This part closes the top of a quadcopter's hollow arm and carries the rotor motor. Datum: hinge axis and foot; x outward, y toward the tail, z up.

The arm's 1 mm walls end at z = 30.5 from x = 11 to 55, climb to 37.5 at x = 63, and stay there round the leg. The trough is 9.4 mm wide at first and 8.5 at x = 55, where its middle has drifted to y = 3.1. The leg's top is a rounded 19 mm square at (72, -1.5), turned -24 degrees. The leg is hollow, with an open foot and a window in its outer face; the motor's screws are driven from below through these.

The motor's 14 mm foot sits there at z = 39.7, leaning 2.5 degrees toward the hinge. It has three M1.6 threads on a 10 mm circle, one pointing outward, and a 6.2 mm bearing flange below. Its plug needs 2.2 x 4.8 mm, 5.3 mm inward. Leads leave at the root, on the -y side.

The motor's 18 mm bell turns above z = 42.3, and the blades sweep above z = 50. Thrust with a gust is 1.6 N; landings put 15 N on the foot. Mark it with one dot, for anticlockwise. 20,000 a year.

An open trough twists easily, so the cover has to close the arm into a tube. It is moulded in PA6-GF30 with a 1 mm roof, for stiffness at low weight. The flanks are about 2 mm thick, because the skirt's inner face runs straight up inside them; only beside the leads at the root are they 1 mm.

A skirt 1.2 mm thick reaches 1.2 mm down inside the arm's walls. It locates the cover, then melts into them in ultrasonic welding, which leaves no screws along a narrow edge. Its outer face bites 0.24 mm into each wall, of which 0.2 mm melts: a bite of only 0.04 mm would not weld. The lowest 0.3 mm is stepped in to clear each wall by 0.05 mm, and holds the cover in place before the weld, where a 0.3 mm bevel would enter by only about 0.1 mm. The 0.9 mm above the step is what welds. On the lead side the skirt is left out up to x = 25, so the wires have room at the root. The seam is not welded there, and the arm is a closed tube only beyond it.

Over the leg the cover rises as a cone to a sunk seat for the motor's foot, leaning 2.5 degrees. The floor is 1 mm thick, with three 1.8 mm screw holes, a 6.45 mm hole for the bearing flange and a slot of 2.2 x 4.8 mm for the plug. That slot lets a motor be changed although the cover is welded on.

One raised pip, 0.2 mm high, marks the direction of rotation.

The model, in CadQuery:

```python
"""Front left arm cover."""

from math import atan2, cos, radians, sin, tan
import cadquery as cq

WALL = 1.0
DRAFT = 1.0
CLEAR = 1.8
SKIRT, SKIRT_DEPTH, WELD_BITE = 1.0, 1.2, 0.04  # thickness and bite as they are after welding
MELT, LEAD_IN = 0.2, (0.3, 0.05)  # the further bite a side that melts; height and play of the step that leads the skirt in
LEDGE_Z = 25.2
ARM_TOP, ARM_SEAM, ARM_BOTTOM, ARM_HALF = 35, 30.5, 19, (4.7, 4.2)
PLUG_WAY = (2.2, 4.8)  # the plug of a motor's lead passes through, so that a motor can be changed
WEB_L = 14
ARM = dict(length=72, neck=11, offset=1.5, straight=14, drift=-3.2, curl=4.2, keel=(14, 31), turn=24, lean=2.5)
LEG_TOP = 41.5
LEG_SEAM = 37.5
LEG_TOP_HALF = 9.5
FOOT_HALF = 6.3
LEG_ROUNDS, CONE_SLOPE = (1.7, 6), 0.22
FOOT_FLOOR = 4.2
BASE_D = 14
BASE_FLANGE = -1.8
BOLT_R = 5
BOLT_ANGLES = (0, 120, 240)
LEAD_X = -5.1
BEARING_FLANGE = 6.2
PIP_D = 1
PIP_H = 0.2
ARM_PIP = 24

LEG_PLACE = cq.Location((ARM["length"], ARM["offset"], 0), (0, 0, 1), ARM["turn"])
MOTOR_PLACE = cq.Plane(cq.Location((ARM["length"], ARM["offset"], LEG_TOP), (0, 1, 0), -ARM["lean"]))


def slope(angle):
    return tan(radians(angle))


def both(half):
    """The whole outline from its +x half."""
    return half + [(-x, y, r) for x, y, r in reversed(half) if x]


def oblong(x0, x1, y0, y1, r=0):
    return [(x0, y0, r), (x1, y0, r), (x1, y1, r), (x0, y1, r)]


def square(half, r):
    return oblong(-half, half, -half, half, r)


def outline(corners, z=0, inset=0, on="XY", flowing=False):
    """A closed convex wire through corners (x, y, radius), counter-clockwise, moved inward by inset. flowing: spline corners, for smooth lofts."""
    spots = [cq.Vector(x, y, 0) for x, y, _ in corners]
    path = cq.Workplane(on).workplane(offset=z)
    for k, (_, _, r) in enumerate(corners):
        come = (spots[k] - spots[k - 1]).normalized()
        go = (spots[(k + 1) % len(spots)] - spots[k]).normalized()
        turn = atan2(come.cross(go).z, come.dot(go))
        inward = cq.Vector(-come.y - go.y, come.x + go.x, 0).normalized()
        corner = spots[k] + inward * (inset / cos(turn / 2))
        r = r and max(r - inset, 0.2)
        start, end = corner - come * (r * tan(turn / 2)), corner + go * (r * tan(turn / 2))
        path = path.lineTo(start.x, start.y) if k else path.moveTo(start.x, start.y)
        if r and flowing:
            path = path.bezier([corner, end], includeCurrent=True)
        elif r:
            path = path.threePointArc(corner + inward * (r / cos(turn / 2) - r), end)
    return path.close().val()


def drafted(corners, z0, z1, draft=DRAFT, inset=0, true_at=None):
    """An upright block from z0 up to z1 that narrows toward z1; it has the outline's size at z0, or at true_at."""
    true_at = z0 if true_at is None else true_at
    return cq.Solid.makeLoft([outline(corners, z, inset + (z - true_at) * slope(draft)) for z in (z0, z1)], True)


def peg(d, z0, z1, x=0, y=0, draft=DRAFT):
    """A boss or a hole, d across at z0, that narrows toward z1."""
    height = abs(z1 - z0)
    return cq.Solid.makeCone(d / 2, d / 2 - height * slope(draft), height, cq.Vector(x, y, z0), cq.Vector(0, 0, z1 - z0))


def motor_rod(d, z0, z1):
    """A cylinder on the motor's axis."""
    return cq.Workplane(MOTOR_PLACE).workplane(offset=z0).circle(d / 2).extrude(z1 - z0)


def blend(t):
    t = min(max(t, 0), 1)
    return t * t * (3 - 2 * t)


def arm_station(x):
    """Middle, half width, keel, seam and top of the arm at x."""
    length, (drop, dropped) = ARM["length"], ARM["keel"]
    along = max(x - ARM["straight"], 0) / (length - 17 - ARM["straight"])
    flare, ramp = max(x - length + 19, 0) / 13.5, min(max(x - length + 17, 0) / 8, 1)
    middle = ARM["drift"] * along + ARM["curl"] * flare ** 2
    half = ARM_HALF[0] + (ARM_HALF[1] - ARM_HALF[0]) * along + 2.4 * flare ** 2
    keel = LEDGE_Z + 0.2 + (ARM_BOTTOM - LEDGE_Z - 0.2) * blend((x - drop) / (dropped - drop))
    return middle, half, keel, ARM_SEAM + (LEG_SEAM - ARM_SEAM) * ramp, ARM_TOP + 5.7 * blend((x - length + 19) / 11.5)


def arm_stations(start):
    end = ARM["length"] - 5.5
    count = round((end - start) / 3.2)
    return [start + (end - start) * k / count for k in range(count + 1)]


def under_arm_seam():
    length = ARM["length"]
    return (
        cq.Workplane("XZ")
        .polyline([(-60, -40), (length + 60, -40), (length + 60, LEG_SEAM), (length - 9, LEG_SEAM), (length - 17, ARM_SEAM), (-60, ARM_SEAM)])
        .close()
        .extrude(70, both=True)
    )


def leg_half(z):
    return FOOT_HALF + (LEG_TOP_HALF - FOOT_HALF) * z / LEG_SEAM


def leg_outline(z, inset=0):
    return outline(square(leg_half(z), LEG_ROUNDS[0] + (LEG_ROUNDS[1] - LEG_ROUNDS[0]) * z / LEG_SEAM), z, inset, flowing=True)


def arm_body(wall):
    """The room inside the arm's trough and its leg, reaching past the seam."""
    sections = []
    for x in arm_stations(ARM["neck"] + wall):
        y, half, keel, seam, _ = arm_station(x)
        low, high = half - (seam - keel) * slope(3), half + (LEG_SEAM + 3 - seam) * slope(3)
        brim = LEG_SEAM + 3 + 2 * wall
        sections.append(outline([(y - low, keel, 2.6), (y + low, keel, 2.6), (y + high, brim, 0), (y - high, brim, 0)], x, wall, "YZ", True))
    leg = cq.Solid.makeLoft([leg_outline(z, wall * 1.1) for z in (FOOT_FLOOR, LEG_SEAM + 1.5 + wall)], True)
    return cq.Workplane(obj=cq.Solid.makeLoft(sections)).union(leg.moved(LEG_PLACE))


def cap_body(wall=0):
    """The arm's rounded back and the cone under the motor, reaching past the seam; with wall, the room inside."""
    sections = []
    for x in arm_stations(ARM["neck"] + 0.1 - wall):
        y, half, _, seam, top = arm_station(x)
        knee = max(top - 3.1, seam - 2)
        corners = both([(half + (knee - ARM_SEAM + 3) * slope(2) - 0.05, ARM_SEAM - 3 - 2 * wall, 0), (half - 0.05, knee, 2.6), (half * 0.45, top, 2.6)])
        sections.append(outline([(y + v, z, r) for v, z, r in corners], x, wall, "YZ", True))
    rings = [
        outline(square(LEG_TOP_HALF - (z - LEG_SEAM) * CONE_SLOPE, LEG_ROUNDS[1] + (z - LEG_SEAM) * 0.48), z, wall * 1.1, flowing=True)
        for z in (LEG_SEAM - 2.2 - wall, LEG_TOP + 0.8)
    ]
    cone = cq.Solid.makeLoft(rings, True).moved(LEG_PLACE)
    above = motor_rod(BASE_D + 2.4 + 2 * wall, BASE_FLANGE - wall, 6) if wall else motor_rod(30, 0, 6)
    return cq.Workplane(obj=cq.Solid.makeLoft(sections)).union(cone).cut(above)


def motor_seat():
    seat = peg(BASE_D + 0.9, LEG_TOP + 1, LEG_SEAM, ARM["length"], ARM["offset"], 2)
    return cq.Workplane(obj=seat).intersect(motor_rod(20, BASE_FLANGE, 4))


def skirt_room():
    """The inside of the cover's skirt, and the leads' way at the root."""
    sections = []
    for x in arm_stations(ARM["neck"] - 2):
        y, half, _, seam, _ = arm_station(x)
        low, high = (half - WALL - SKIRT + WELD_BITE + (seam - z) * slope(1.5) for z in (ARM_BOTTOM, LEG_TOP + 3))
        sections.append(outline([(y - low, ARM_BOTTOM, 0), (y + low, ARM_BOTTOM, 0), (y + high, LEG_TOP + 3, 0), (y - high, LEG_TOP + 3, 0)], x, on="YZ"))
    leg = drafted(square(LEG_TOP_HALF, LEG_ROUNDS[1] - 0.6), ARM_BOTTOM - 1, LEG_TOP + 4, 1.5, 1.1 * WALL + SKIRT - WELD_BITE, true_at=LEG_SEAM)
    root = ARM["neck"]
    return (
        cq.Workplane(obj=cq.Solid.makeLoft(sections))
        .union(leg.moved(LEG_PLACE))
        .union(drafted(oblong(0, root + WEB_L, 0, 8), ARM_BOTTOM - 1, LEG_TOP))
        .union(drafted(oblong(0, root + WALL + 0.4, -8, 1), ARM_BOTTOM - 1, LEG_TOP))
    )


def cover_skirt():
    """All within the moulded skirt's outer face, from its lower edge up to the seam."""
    (step, play), seam = LEAD_IN, under_arm_seam()
    shoulder, edge = (seam.translate((0, 0, z)) for z in (step - SKIRT_DEPTH, -SKIRT_DEPTH))
    upper = arm_body(WALL - WELD_BITE - MELT).intersect(seam.cut(shoulder))
    lower = arm_body(WALL + play).intersect(shoulder.cut(edge))
    return upper.union(lower)


def arm_cover():
    room = skirt_room()
    cover = (
        cap_body()
        .cut(cap_body(WALL).intersect(room))
        .cut(under_arm_seam())
        .union(cover_skirt().cut(room))  # locates the cover, and is welded into the trough
        .cut(motor_seat())
    )
    # Holes for the motor's bearing, screws and lead; a driver reaches the screws through the foot and the outer window
    holes = [(0, 0, BEARING_FLANGE + 0.25), *[(BOLT_R * cos(radians(a)), BOLT_R * sin(radians(a)), CLEAR) for a in BOLT_ANGLES]]
    for u, v, d in holes:
        spot = MOTOR_PLACE.toWorldCoords((u, v, BASE_FLANGE - WALL / 2))
        cover = cover.cut(cq.Workplane("XY", origin=spot.toTuple()).circle(d / 2).extrude(1, both=True))
    spot = MOTOR_PLACE.toWorldCoords((LEAD_X - 0.2, 0, BASE_FLANGE - WALL / 2))
    plug = cq.Workplane("XY", origin=spot.toTuple()).rect(*PLUG_WAY).extrude(1, both=True).edges("|Z").fillet(0.8)
    return cover.cut(plug)


def arm_pip():
    """The mark of a hand of rotation, on the arm's back."""
    x = ARM["length"] - ARM_PIP
    return peg(PIP_D + 0.4, ARM_TOP - 0.35, ARM_TOP + PIP_H, x, arm_station(x)[0], 20)


result = arm_cover().union(arm_pip()).mirror("XZ")
```
